- What it does: forms the face of one grounded mains outlet in a metal channel, guides the plug and keeps three contacts apart.
- Datum: centre of the face; depths run back from it.
- Plug, NEMA 5-15P: blades at x = ±6.35, y = 3, 1.5 thick and 6.35 wide (neutral, at -x, up to 7.9); ground pin 4.75 at x = 0, y = -8.9.
- Channel: rims 39.2 apart. Lips leave 28.9 between them, at 4.5 to 5.7 deep. Beads 1.2 thick on their inner edges rise to 3.0 deep.
- Next outlets: every 37.8 along x.
- Contacts: undersides 20 deep (blades) and 23.8 deep (ground); leaf tips 4.6 deep.
- Bars along x, 5 x 1.2: two on edge at y = -1.4 and 7.4, centred 24.7 deep; one flat at y = -8.9, top 23.8 deep. A pull on a plug must not load them.
- A rear cover, 1.8 thick, snaps into the box's side walls by two barbs 12 wide; its inner face lies 27.5 deep. Behind the last outlets a filter board's front lies 38.1 deep, with parts that stand toward the cover.
- Loads: 67 N in or out, 156 N sideways.
- 0 to 50 °C. 300,000 a year.

Live contacts and plug forces meet here, so it is injection moulded in flame-retardant polycarbonate, with slides for the toes and windows.

The face is 37.6 x 38.7 x 2.8 mm and rests on the beads. Toes 21 mm long and 1.5 mm thick reach under the lips; a 67 N pull bends them to 33.5 x 2.8 / (21 x 1.5² / 6) = 12 MPa. Hooks behind the beads tie both channel walls together against the sideways pull.

Behind the face a box, 28 x 28.4 mm, has walls that thin from 1.6 to 1.1 mm with the draft. Inner walls part the three poles. Stepped cheeks hold the clips down and limit their spread.

The slots are 2.2 mm wide, 7 and 8.6 mm long. Webs carry their ends 15 mm deep, so a plug stays square. The bar notches run 0.8 mm past the bars, so a pull on a plug never loads those. A 1.4 mm tongue closes the seam to the next outlet.

CAD program (CadQuery, mm):

```python
"""Outlet front. The face, and behind it a box with a pocket for each pole."""

import cadquery as cq
from math import cos, radians, sin, tan

RIM = 0.9
BODY_W = 41
LIP_T = 1.2
LIP_PLAY = 0.2
BEAD_H = 1.5
PITCH = 37.8
SEAM = 0.2
PANEL_L, PANEL_W, PANEL_SINK = 33.4, 35.6, 0.3
FACE_T, PLAY, FIT, DRAFT = 2.8, 0.25, 0.15, 0.5
TOE_L, TOE_Y, TOE_T, HOOK_L, HOOK_T, LEAD_L, LEAD_H = 21, 17, 1.5, 7.2, 1.6, 2, 0.5
LAP_L, LAP_W, LAP_T, LAP_PLAY = 1.4, 28, 1.25, 0.2  # each lap leaves its module room to grow
GATE_POCKET_W, GATE_ROOM = 6, 0.6  # room for a gate's vestige, which stands up to 0.5 proud
BLADE_PITCH, GROUND_OFFSET, SLOT_Y = 12.7, 11.9, 3
SLOT_W, LINE_SLOT_L, NEUTRAL_SLOT_L, GROUND_D = 2.2, 7, 8.6, 5.3
BOX_L, BOX_W, BOX_WALL, BOX_DEPTH, DIVIDER_Y, DIVIDER_T = 28, 28.4, 1.6, 31.4, -5.1, 1.5
WEB_T, CHEEK_PITCH, STOP_DEPTH, GUIDE_DEPTH = 1.4, 3.2, 6.2, 15
BACK_T = 1.8
BACK_DEPTH = 27.5
SADDLE_EAR = 2.6
BARB_W = 12
CLIP_T, LAND_DEPTH, LAND_L, LAND_TILT, FLARE_L, FLARE_ANGLE = 0.8, 7, 3, 4, 2.6, 35
BLADE_CLIP = dict(width=6.4, depth=20, radius=1.4, throat=0.2, lean=26, travel=0.9)  # 17 N a leaf
GROUND_CLIP = dict(width=5, depth=23.8, radius=1.6, throat=3, lean=14, travel=1.3)  # 11 N a leaf at 310 MPa
TAIL_NECK = 0.4
BUS_W = 5
BUS_T = 1.2
BUS_DEPTH = 24.7
BUS_FLOAT = 0.8
FACE_W, MODULE_L = BODY_W - 2 * (RIM + PLAY), PITCH - SEAM
LIP_Y, TOE_DEPTH = BOX_W / 2 + PLAY, FACE_T + BEAD_H + LIP_T + 2 * LIP_PLAY
REBATE_L = LAP_L - SEAM + LAP_PLAY
MOUTH_WALL = BOX_WALL - (BOX_DEPTH - FACE_T) * tan(radians(DRAFT))
MOUTH_L, MOUTH_W = BOX_L - 2 * MOUTH_WALL, BOX_W - 2 * MOUTH_WALL
GROUND_Y, TAIL_Y = SLOT_Y - GROUND_OFFSET, BLADE_CLIP["width"] / 2 + TAIL_NECK + BLADE_CLIP["radius"]
LINE_Y, NEUTRAL_Y = SLOT_Y - TAIL_Y + BUS_T / 2, SLOT_Y + TAIL_Y - BUS_T / 2  # these two bars stand on edge
BLADE_SLOTS = [(BLADE_PITCH / 2, LINE_SLOT_L), (-BLADE_PITCH / 2, NEUTRAL_SLOT_L)]


def tongue(x):
    """It reaches along -x under the next piece of the face, and closes the seam."""
    return cq.Workplane("XY", origin=(x - LAP_L / 2, 0, -FACE_T)).rect(LAP_L, LAP_W).extrude(LAP_T)


def rebate(x):
    """The room for a tongue in an end at x that looks along +x, with a pocket for the gate in the tongue's tip."""
    room = cq.Workplane("XY")
    for length, width in ((REBATE_L, LAP_W + 2 * FIT), (REBATE_L + GATE_ROOM, GATE_POCKET_W)):
        room = room.union(cq.Workplane("XY", origin=(x - length / 2, 0, -FACE_T)).rect(length, width).extrude(LAP_T + FIT))
    return room


def module_blank(toe_root):
    """A face plate that rests on the housing's lips. Toes reach under the lips; hooks behind their beads tie the walls together."""
    end, hook_y, foot = MODULE_L / 2, LIP_Y + LIP_T + PLAY, -TOE_DEPTH - TOE_T
    hook = (
        cq.Workplane("XY", origin=(0, 0, -FACE_T))
        .polyline([(end - HOOK_L, hook_y), (end - LEAD_L, hook_y), (end, hook_y + LEAD_H), (end, hook_y + HOOK_T),
                   (end - HOOK_L, hook_y + HOOK_T)])
        .close()
        .extrude(-BEAD_H)
    )
    toe = (
        cq.Workplane("XZ", origin=(0, toe_root, 0))
        .polyline([(0, foot), (TOE_L / 2, foot), (TOE_L / 2, -TOE_DEPTH - LEAD_H), (TOE_L / 2 - LEAD_L, -TOE_DEPTH), (0, -TOE_DEPTH)])
        .close()
        .extrude(toe_root - TOE_Y)
    )
    return (
        hook.union(toe)
        .mirror("XZ", union=True)
        .mirror("YZ", union=True)
        .union(cq.Workplane("XY").rect(MODULE_L, FACE_W).extrude(-FACE_T))
        .union(tongue(-end))
        .cut(rebate(end))
    )


def leaf_points(clip):
    """Corners of one leaf's middle line: root, both ends of the contact land, tip of the flare."""
    tilt, flare = radians(LAND_TILT), radians(FLARE_ANGLE)
    top_x, top_z = (clip["throat"] + CLIP_T) / 2, clip["depth"] - LAND_DEPTH
    knee_x, knee_z = top_x + LAND_L * sin(tilt), top_z - LAND_L * cos(tilt)
    return [(knee_x + (knee_z - CLIP_T / 2) * tan(radians(clip["lean"])), CLIP_T / 2), (knee_x, knee_z), (top_x, top_z),
            (top_x + FLARE_L * sin(flare), top_z + FLARE_L * cos(flare))]


def clip_room(clip):
    """The width that a clip needs across its roots, and the width between the stops of its tips."""
    (root_x, _), *_, (tip_x, _) = leaf_points(clip)
    base_x = root_x - (clip["radius"] + CLIP_T / 2) * tan(radians(45 + clip["lean"] / 2))
    return 2 * (base_x + clip["radius"] + CLIP_T + PLAY), 2 * (tip_x + CLIP_T / 2 * cos(radians(FLARE_ANGLE)) + clip["travel"])


underside = cq.Workplane("XY", origin=(0, 0, -FACE_T))
mouth = cq.Workplane("XY", origin=(0, 0, -BOX_DEPTH))
wall_y = (BOX_W - BOX_WALL) / 2
cheek_depth = LAND_DEPTH - FLARE_L * cos(radians(FLARE_ANGLE)) - CLIP_T / 2 * sin(radians(FLARE_ANGLE)) - LIP_PLAY

front = module_blank(wall_y).cut(cq.Workplane("XY").rect(PANEL_L, PANEL_W).extrude(-PANEL_SINK))
box_outline = cq.Sketch().rect(BOX_L, BOX_W).vertices().fillet(BOX_WALL + 0.5).reset()
mouth_outline = cq.Sketch().rect(MOUTH_L, MOUTH_W).vertices().fillet(1).reset()
front = front.union(underside.placeSketch(box_outline).extrude(FACE_T - BOX_DEPTH, taper=DRAFT))
front = front.cut(mouth.placeSketch(mouth_outline).extrude(BOX_DEPTH - FACE_T, taper=DRAFT))
for x, length in BLADE_SLOTS:
    front = front.cut(underside.pushPoints([(x, SLOT_Y)]).rect(SLOT_W, length).extrude(FACE_T))
front = front.cut(
    underside.moveTo(-GROUND_D / 2, GROUND_Y)
    .lineTo(-GROUND_D / 2, GROUND_Y - GROUND_D / 2)
    .lineTo(GROUND_D / 2, GROUND_Y - GROUND_D / 2)
    .lineTo(GROUND_D / 2, GROUND_Y)
    .threePointArc((0, GROUND_Y + GROUND_D / 2), (-GROUND_D / 2, GROUND_Y))
    .close()
    .extrude(FACE_T)
)

# Stepped cheeks beside each opening guide the plug, keep the clip down and stop its leaves
for x, y, gap, clip in [(0, GROUND_Y, GROUND_D, GROUND_CLIP)] + [(x, SLOT_Y, SLOT_W, BLADE_CLIP) for x, _ in BLADE_SLOTS]:
    front = front.union(
        underside.pushPoints([(x, y - CHEEK_PITCH / 2), (x, y + CHEEK_PITCH / 2)])
        .rect(BLADE_PITCH - PLAY, WEB_T)
        .extrude(FACE_T - STOP_DEPTH, taper=DRAFT)
    )
    for width, depth in ((gap, FACE_T), (clip_room(clip)[1], cheek_depth)):
        front = front.cut(cq.Workplane("XY", origin=(x, y, -depth)).rect(width, CHEEK_PITCH + WEB_T).extrude(-STOP_DEPTH))

# Webs carry the slots' ends down along the blades' edges, so that a plug stays square
for x, length in BLADE_SLOTS:
    for low, high in ((DIVIDER_Y, SLOT_Y - length / 2), (SLOT_Y + length / 2, wall_y)):
        front = front.union(
            underside.pushPoints([(x, (low + high) / 2)]).rect(WEB_T, high - low).extrude(FACE_T - GUIDE_DEPTH, taper=DRAFT)
        )

# One wall parts ground from the blades and stops the back, one parts line from neutral, and two flank the ground clip
front = front.union(
    underside.pushPoints([(0, DIVIDER_Y)])
    .rect(BOX_L - BOX_WALL, DIVIDER_T)
    .extrude(FACE_T - BACK_DEPTH + SEAM, taper=DRAFT)
)
front = front.union(
    underside.pushPoints([(0, (DIVIDER_Y + wall_y) / 2)])
    .rect(WEB_T, wall_y - DIVIDER_Y)
    .extrude(FACE_T - BLADE_CLIP["depth"] + SADDLE_EAR + 2 * PLAY, taper=DRAFT)
)
flank_x = (clip_room(GROUND_CLIP)[0] + DIVIDER_T - PLAY) / 2
front = front.union(
    underside.pushPoints([(-flank_x, (DIVIDER_Y - wall_y) / 2), (flank_x, (DIVIDER_Y - wall_y) / 2)])
    .rect(DIVIDER_T, wall_y + DIVIDER_Y)
    .extrude(FACE_T - GROUND_CLIP["depth"] + BUS_FLOAT, taper=DRAFT)
)

# Notches for the bars, so deep that a pull on a plug never loads them
for y, width, top in ((LINE_Y, BUS_T, BUS_DEPTH - BUS_W / 2), (NEUTRAL_Y, BUS_T, BUS_DEPTH - BUS_W / 2), (GROUND_Y, BUS_W, GROUND_CLIP["depth"])):
    front = front.cut(
        mouth.pushPoints([(-BOX_L / 2, y), (BOX_L / 2, y)])
        .rect(3 * BOX_WALL, width + 2 * PLAY + FIT)
        .extrude(BOX_DEPTH - top + BUS_FLOAT, taper=DRAFT)
    )

# The end walls stop level with the rear cover, to clear the filter board's parts; the side walls have windows for the cover's barbs
front = front.cut(
    cq.Workplane("XY", origin=(0, 0, -BACK_DEPTH - BACK_T)).rect(MODULE_L, MOUTH_W - 2 * PLAY).extrude(-BOX_DEPTH)
)
front = front.cut(
    cq.Workplane("XY", origin=(0, 0, -BACK_DEPTH - BACK_T / 2))
    .pushPoints([(0, -BOX_W / 2), (0, BOX_W / 2)])
    .box(BARB_W + 2 * PLAY, 2 * BOX_WALL, BACK_T + SEAM)
)

result = front
```
